A handlebar has two parallel legs of 35 mm round steel tube, 464 mm between axes. Tie them together with a bar.

- The bar stands square to both legs and is welded to them. The handlebar is already bent, so the legs cannot be spread to let the bar in.
- Two men tip the machine back, with 680 N each, and will take hold of it instead of the grips: allow 1360 N in the middle.
- It must be comfortable in a gloved hand, with no edges.
- It works outdoors on a rental machine.
- One per machine, 300 machines a year.

With 1360 N in the middle of a 464 mm span, the moment is 158 N m. A round tube of 32 × 2.5 mm carries that at about 100 MPa, so mild steel S235 will do, and the size suits a hand.

The difficulty is getting it in between two fixed legs. The tube is sawn to 447 mm and notched at both ends, so that it wraps round the legs. A notch that fitted exactly would jam as the bar is swung into place. Each is therefore cut with a 34 mm diameter and set so that 0.8 mm of room is left at its deepest point, narrowing toward the flanks. The bar goes in at an angle, turns square and locates itself on the legs. The remaining gaps are small enough to weld over.

The notches are cut in a jig, which keeps the two ends in line with each other. Powder coat is applied with the handlebar.

The model, in FreeCAD:

```python
"""Crossbar."""

import FreeCAD as App
import Part
from FreeCAD import Vector

BAR_WALL = 2.5
BAR_X = 232
CROSS_D = 32
CROSS_SHORT = 8.5
CROSS_NOTCH = (34, 1.3)
SIDES = (-1, 1)


def tube(d, wall, length):
    outer = Part.makeCylinder(d / 2, length)
    inner = Part.makeCylinder(d / 2 - wall, length)
    return outer.cut(inner)


bar = tube(CROSS_D, BAR_WALL, 2 * (BAR_X - CROSS_SHORT))
bar.translate(Vector(0, 0, CROSS_SHORT - BAR_X))

for side in SIDES:
    notch = Part.makeCylinder(
        CROSS_NOTCH[0] / 2,
        2 * CROSS_D,
        Vector(-side * CROSS_D, 0, side * (BAR_X - CROSS_NOTCH[1])),
        Vector(side, 0, 0),
    )
    bar = bar.cut(notch)  # notched to fit the legs

result = bar.removeSplitter()
Part.show(result)
```
